- Keeps water out of a switch's contact room where a sliding plunger enters it.
- Datum: end face of the plunger's support, x = 0; x runs towards the contact room, and the water is on the other side.
- Static side: the support's end is a ring, 7.4 mm inside and 10.8 mm outside. A shoulder in the body faces it at x = 1.6. The bore between them is 11 mm; behind the shoulder it is 8.5 mm, up to x = 8.5.
- Moving side: the plunger has a groove 2.4 mm in diameter, x = -1 to 1 at rest, and behind it a 3.2 mm stem, over which the seal is fitted.
- Motion: 2.6 mm towards the water and 0.9 mm the other way.
- The return spring has only 1.8 N to spare for the seal and all friction.
- Water at 0.1 bar, mild detergent, -25 to +80 °C.
- Quantity: 30,000 a year.

With 1.8 N to spare, a sliding O-ring is a risk, since its friction could stop the plunger. I use a boot that rolls, so nothing rubs at the seal. It is compression moulded in silicone, which stays soft at -25 °C and stretches far enough to pass the stem. Silicone gives off siloxane vapour, which arcing turns into insulating silica on the contacts, so the boots are post-cured for 4 hours at 200 °C before they are fitted.

The neck has a 2.0 mm bore. It opens 60 % over the 3.2 mm stem, then grips the 2.4 mm groove with 20 % stretch. The rim is 2 mm thick and is squeezed to 1.6 mm, also 20 %. Its 10.1 mm diameter leaves about 0.45 mm all round to bulge into.

Between them a 0.5 mm wall folds back on itself. Over the full 3.5 mm of motion the fold shifts by half, 1.75 mm. The inner tube clears the stem by 0.3 mm and the outer one clears the bore by less than 0.2 mm, so water pressure lays the thin wall against solid parts. On the fold's mean diameter of 6 mm, 0.1 bar pushes with 0.01 x 28 = 0.28 N. The wall resists too: as the plunger goes towards the water, it rolls from a mean diameter of 7.7 mm towards 4.3 mm, a squeeze of up to 44 %. In silicone of 30 Shore A, about 1.1 MPa, the 12.1 mm² section of the outer tube takes roughly 0.5 x 1.1 x 0.44² x 12.1 / 2 = 0.6 N, halved because the fold moves half as far as the plunger. Together that is 0.9 N, half the reserve, and the rest is left for friction. At 50 Shore A the wall would take more than twice as much, so the boot must be 30 Shore A, and its force at full travel is still to be measured on the first mouldings.

The part in FreeCAD (millimetres):

```python
"""Boot. Rolling seal: its neck is stretched into the plunger's groove, its rim squeezed between spigot and body.
The spigot is the end of the plunger's support; its end face, x = 0 in the brief, lies at x = 9 here"""

import FreeCAD as App
import Part
from FreeCAD import Vector

SPIGOT_L = 9
BOOT_ROOM_D = 8.4
STEM_D = 3.2
NECK_X = 8
NECK_D = 2.4
BOOT_WALL = 0.5
RIM_D = 10.1
RIM_T = 2
FOLD_X = 13

inner, outer = STEM_D / 2 + 0.3, BOOT_ROOM_D / 2 - 0.1
middle = (inner + outer) / 2
fold_r = (outer - inner) / 2

# Half section in the XY plane, y being the radius
rim = Part.makePolygon([
    Vector(FOLD_X, outer, 0),
    Vector(SPIGOT_L + RIM_T, outer, 0),
    Vector(SPIGOT_L + RIM_T, RIM_D / 2, 0),
    Vector(SPIGOT_L, RIM_D / 2, 0),
    Vector(SPIGOT_L, outer - BOOT_WALL, 0),
    Vector(FOLD_X, outer - BOOT_WALL, 0),
])
fold_inside = Part.Arc(
    Vector(FOLD_X, outer - BOOT_WALL, 0),
    Vector(FOLD_X + fold_r - BOOT_WALL, middle, 0),
    Vector(FOLD_X, inner + BOOT_WALL, 0),
).toShape()
neck = Part.makePolygon([
    Vector(FOLD_X, inner + BOOT_WALL, 0),
    Vector(NECK_X + RIM_T, inner + BOOT_WALL, 0),
    Vector(NECK_X + RIM_T, inner + 0.7, 0),
    Vector(NECK_X, inner + 0.7, 0),
    Vector(NECK_X, NECK_D / 2 - 0.2, 0),
    Vector(NECK_X + RIM_T, NECK_D / 2 - 0.2, 0),
    Vector(NECK_X + RIM_T, inner, 0),
    Vector(FOLD_X, inner, 0),
])
fold_outside = Part.Arc(
    Vector(FOLD_X, inner, 0),
    Vector(FOLD_X + fold_r, middle, 0),
    Vector(FOLD_X, outer, 0),
).toShape()

profile = Part.Face(Part.Wire(rim.Edges + [fold_inside] + neck.Edges + [fold_outside]))
boot = profile.revolve(Vector(0, 0, 0), Vector(1, 0, 0), 360)

result = boot
Part.show(result)
```
